- Purpose: closes the top of a robot's carrying knob and holds its power button.
- Datum: the seam with the knob's body, on the knob's axis; up is positive, sizes in mm.
- Body: a bulged square, 80 wide outside and 76 inside at the seam; fixing points at (±15.8, ±15.8), 5 below the seam, reached from below.
- Button at (0, 13.5): 16 across, with an 18 flange that must be caught from above at +4.8. Its top is at +7.
- Switch board: upper face at −1.4, fixing points (0, 1.5) and (0, 25.5).
- Decorative ring: 56.4 square, 3.2 wide, 1.1 high, cemented flush with the top. It has 1.5 pegs, 1.8 long, at (±26.6, 0) and (0, −26.6).
- Load: 100 N from a hand, at (0, −13.5).
- Nothing above +7.
- 30,000 a year; visible, and touched with wet hands.

The visible top should show no screws, so every fixing hangs from the underside. ABS, injection moulded, matches that: the skin comes from one mould half and all the bosses from the other.

Four bosses reach down to −5 and meet the body's fixing points. The hand's 100 N lands midway between two of them, which stand 31.6 mm apart, and 2.3 mm from the line that joins them, so the 2.2 mm top carries it to them in bending. Taken as a strip 30 mm wide that rests on those two alone, the top bears 100 × 31.6 / 4 = 790 N mm, or 790 / (30 × 2.2² / 6) = 33 MPa; ABS yields at about 40 MPa. It holds, with little to spare. Two smaller bosses hold the switch board at −1.4.

The underside lies at +4.8, where it catches the button's flange. A 16.4 mm hole guides the button with 0.2 mm of play all round.

The ring lies in a groove with 0.1 mm for cement. The floor under the groove is 1.1 mm thick, and the pegs pass through it in 1.6 mm holes.

A lip 1.6 mm deep drops inside the body with 0.2 mm of play and keeps the seam in line.

CAD program (CadQuery, mm):

```python
"""Knob cap. Heights count from the glass that the robot stands on: the seam, the brief's datum, is at z = 73."""

import math
import cadquery as cq

DRAFT = 1
LEAST_DRAFT = 0.6
PLAY = 0.2
LEAD_IN = 0.3
SMALL = dict(d=2.2, length=6.5, head=4.2, high=1.8, pilot=1.8, clear=2.5, boss=4.8)
MEDIUM = dict(d=2.6, length=8, head=4.9, high=2.2, pilot=2.1, clear=3, boss=5.6)
HEIGHT = 80
PEG_D = 1.5
GLUE_GAP = 0.1
KNOB_SEAM_Z = 73
CAP_RIM = [(KNOB_SEAM_Z, 40, 22, 140), (74.2, 39.8, 21.8, 140), (77.4, 37.2, 20.5, 140)]
CROWN = [CAP_RIM[-1], (79, 33.2, 19.5, 220), (79.7, 28.8, 18.5, 2000)]
CAP_UNDER_Z = 77.8
CAP_ROOM = [(KNOB_SEAM_Z - 1.6, 36.7, 18.7, 140), (74, 36.5, 18.5, 140), (75.8, 35.5, 18.5, 140), (CAP_UNDER_Z, 28, 18, 2000)]
CAP_LIP = [(KNOB_SEAM_Z - 1.6, 37.65, 19.65, 140), (KNOB_SEAM_Z, 37.8, 19.8, 140)]
TRIM_HALF, TRIM_R, TRIM_W, TRIM_Z = 28.2, 18, 3.2, 78.9
CAP_SCREW_AT = 15.8
CAP_SCREW_Z = 68
BUTTON_Y, BUTTON_D = 13.5, 16
BOARD_T = 1.6
BUTTON_BOARD_Z = 70
BUTTON_BOARD_SCREWS = [(0, 1.5), (0, 25.5)]


def four(x, y):
    return [(x, y), (-x, y), (-x, -y), (x, -y)]


def polar(r, degrees, about=(0, 0)):
    return (about[0] + r * math.cos(math.radians(degrees)), about[1] + r * math.sin(math.radians(degrees)))


def lean(height, degrees=DRAFT):
    return abs(height) * math.tan(math.radians(degrees))


CAP_SCREWS = four(CAP_SCREW_AT, CAP_SCREW_AT)
TRIM_PEG_PLACES = [polar(TRIM_HALF - TRIM_W / 2, angle) for angle in (0, 180, 270)]


def posts(places, d, root, tip, draft=DRAFT):
    """Round posts or pockets, d across at the tip and wider toward the root."""
    wide = d / 2 + lean(tip - root, draft)
    bottom, top = (wide, d / 2) if tip > root else (d / 2, wide)
    cone = cq.Solid.makeCone(bottom, top, abs(tip - root))
    return (
        cq.Workplane("XY", origin=(0, 0, min(root, tip)))
        .pushPoints(places)
        .eachpoint(lambda place: cone.moved(place), True)
    )


def holes(places, d, mouth, end):
    """Straight holes."""
    return cq.Workplane("XY", origin=(0, 0, end)).pushPoints(places).circle(d / 2).extrude(mouth - end)


def screw_bosses(body, places, screw, root, tip, floor):
    """Adds bosses with drafted holes in which a screw forms its thread."""
    return (
        body.union(posts(places, screw["boss"], root, tip))
        .cut(posts(places, screw["pilot"] - 2 * lean(floor - tip, LEAST_DRAFT), tip, floor, LEAST_DRAFT))
        .cut(posts(places, screw["pilot"] - 0.1, tip, tip + LEAD_IN, 45))
    )


def square(half, radius):
    """A plate with round corners, from the floor of the trim's groove to the top."""
    return (
        cq.Workplane("XY", origin=(0, 0, TRIM_Z))
        .rect(2 * half, 2 * half)
        .extrude(HEIGHT - TRIM_Z)
        .edges("|Z")
        .fillet(radius)
    )


def outline(z, half, corner, side):
    """A square with round corners and bulging sides."""
    centre = (math.sqrt(2 * (side - corner) ** 2 - (side - half) ** 2) - (side - half)) / 2
    angle = math.degrees(math.asin(centre / (side - corner)))
    x, y = polar(corner, angle, (centre, centre))
    points = [(half, 0), (x, y), polar(corner, 45, (centre, centre)), (y, x)]
    sketch = cq.Workplane("XY", origin=(0, 0, z)).moveTo(x, -y)
    for quarter in range(4):
        sketch = sketch.threePointArc(points[0], points[1]).threePointArc(points[2], points[3])
        points = [(-py, px) for px, py in points]
    return sketch.close().val()


def blend(rows, ruled=False):
    return cq.Workplane(obj=cq.Solid.makeLoft([outline(*row) for row in rows], ruled))


trim_groove = square(TRIM_HALF + GLUE_GAP, TRIM_R + GLUE_GAP).cut(
    square(TRIM_HALF - TRIM_W - GLUE_GAP, TRIM_R - TRIM_W - GLUE_GAP)
)

cap = (
    blend(CAP_RIM, ruled=True)
    .union(blend(CROWN))
    .union(square(TRIM_HALF - TRIM_W / 2, TRIM_R - TRIM_W / 2))
    .cut(trim_groove)
)

# Lip, hollow and bosses
cap = cap.union(blend(CAP_LIP, ruled=True)).cut(blend(CAP_ROOM, ruled=True))
cap = screw_bosses(cap, CAP_SCREWS, MEDIUM, CAP_UNDER_Z + 0.5, CAP_SCREW_Z, CAP_UNDER_Z)
cap = screw_bosses(cap, BUTTON_BOARD_SCREWS, SMALL, CAP_UNDER_Z + 0.5, BUTTON_BOARD_Z + BOARD_T, CAP_UNDER_Z)
cap = (
    cap.cut(holes(TRIM_PEG_PLACES, PEG_D + GLUE_GAP, TRIM_Z, CAP_UNDER_Z - 1))
    .cut(holes([(0, BUTTON_Y)], BUTTON_D + 2 * PLAY, HEIGHT, CAP_UNDER_Z))
    .cut(posts([(0, BUTTON_Y)], BUTTON_D + 2 * PLAY, HEIGHT, HEIGHT - LEAD_IN, 45))
)

result = cap
```
